The third of four reductions in a walking toy's gearbox needs a gear that takes its drive from one neighbour and passes it to the next. It turns on a fixed 2 mm steel shaft between bearing faces 10.3 mm apart. Measured from the first face, a driving pinion (module 0.5, 10 teeth, shifted +0.4, centre distance 11.25 mm) lies up to 2.3 mm in, and the driven wheel (36 teeth, shifted -0.4, centre distance 11.5 mm) from 6.3 to 9.4 mm. The driving pinion's bearing post, 4.2 mm across, comes from the far side to 2.5 mm from the first face. A clutch disc 14 mm across, on the driven wheel's axis, begins at 3.5 mm, or at 3.2 mm when its shaft's end play is taken up. This stage must reduce 3.5:1 and the next 3.6:1. It runs greased at about 190 rpm, and a clutch limits the driven wheel to 0.15 N m. We need 60,000 a year.

The two ratios fix 35 teeth on the wheel and 10 on the pinion. Both centre distances are nominal, so each set of teeth takes the opposite shift to its mate: -0.4 on the wheel, +0.4 on the pinion. The positive shift also thickens the pinion's roots and leaves 1.0 mm of wall over the bore.

Wheel and pinion are one acetal moulding, which runs on steel with little grease and needs no joint to carry the torque. The wheel is 2.6 mm wide and 18.1 mm over its tips, so it passes the driving pinion's bearing post by 0.1 mm and stays at least 0.2 mm clear of the clutch disc, with the end play of both taken up. The pinion runs on to an overall length of 9.9 mm, so it covers the driven wheel fully and leaves 0.4 mm of end play.

At the clutch's limit the pinion's teeth carry 0.15 / 0.009 = 17 N over 3.1 mm, about 36 MPa with a form factor of 0.3. That is acceptable for short overloads. The bore is 2.1 mm and opens in a cone under the wheel.

The part in build123d (millimetres):

```python
"""Third gear. z = 0 is the wheel's outer face, 0.2 mm in from the first bearing face when the end play is shared; the pinion points to +z."""

import math
from functools import cache
from build123d import *

SHAFT_D = 2
MODULE, PINION_TEETH, BACKLASH = 0.5, 10, (0.03, 0.07)  # taken off the teeth of pinion and wheel; the centres are nominal
WHEEL_TEETH = [30, 32, 35, 36]  # from the motor to the crank
SHIFTS = [0, 0.4, 0.4, 0.4]  # each pinion out and its wheel in; the motor's stock pinion has none
GEAR_W, GEAR_MOUTH = 2.6, (1.7, 1.7, 2.4)
GEAR_Z = [(1.4, 10), (9.8, 4.5), (6.6, -3.3)]  # each compound gear: its wheel's outer face, its pinion's end


def sin(degrees):
    return math.sin(math.radians(degrees))


def cos(degrees):
    return math.cos(math.radians(degrees))


def tan(degrees):
    return math.tan(math.radians(degrees))


def polar(radius, angle, about=(0, 0)):
    return about[0] + radius * cos(angle), about[1] + radius * sin(angle)


def prism(face, z0, z1, draft=0):
    """The outline at z0, drawn to z1 and narrowing on the way by the draft."""
    solid = Solid.extrude(face, (0, 0, abs(z1 - z0)))
    if draft:
        solid = solid.draft(solid.faces() - solid.faces().filter_by(Plane.XY), Plane.XY, draft)
    return (solid if z1 > z0 else solid.mirror(Plane.XY)).moved(Pos(0, 0, z0))


def post(at, d, z0, z1, draft=0):
    """A round post, d across at z0, widening toward z1 by the draft."""
    plane, high = Plane((*at[:2], z0), z_dir=(0, 0, z1 - z0)), abs(z1 - z0)
    return Solid.make_cone(d / 2, d / 2 + high * tan(draft), high, plane) if draft else Solid.make_cylinder(d / 2, high, plane)


@cache
def gear_outline(teeth, shift):
    """Involute teeth at 20 degrees, of full height."""
    pitch, thinned = MODULE * teeth / 2, BACKLASH[teeth > PINION_TEETH] / MODULE
    base, root, tip = pitch * cos(20), pitch + MODULE * (shift - 1.25), pitch + MODULE * (shift + 1)

    def half(r):
        angle = math.acos(min(base / r, 1))
        return math.degrees((math.pi / 2 + 2 * shift * tan(20) - thinned) / teeth + tan(20) - math.radians(20) - math.tan(angle) + angle)

    low, step = max(base, root), 360 / teeth
    with BuildLine() as tooth:
        for side in (-1, 1):
            ThreePointArc(*(polar(r, side * half(r)) for r in (low, (low + tip) / 2, tip)))
            if root < base:
                Line(polar(root, side * half(low)), polar(low, side * half(low)))
        Line(polar(tip, -half(tip)), polar(tip, half(tip)))
        Line(polar(root, half(low)), polar(root, step - half(low)))
    return Face(Wire([edge.rotate(Axis.Z, k * step) for k in range(teeth) for edge in tooth.edges()]))


def pinion_teeth(stage, z0, z1):
    return prism(gear_outline(PINION_TEETH, SHIFTS[stage]), z0, z1)


def wheel_teeth(stage, z0, z1):
    return prism(gear_outline(WHEEL_TEETH[stage], -SHIFTS[stage]), z0, z1)


stage = 2

with BuildPart() as pair:
    add([wheel_teeth(stage, 0, GEAR_W), pinion_teeth(stage + 1, GEAR_W, abs(GEAR_Z[stage][1] - GEAR_Z[stage][0]))])
    add([post((0, 0), SHAFT_D + 0.1, -1, 12), post((0, 0), SHAFT_D + 0.1, GEAR_MOUTH[stage], -1, 8)], mode=Mode.SUBTRACT)

result = pair.part
```
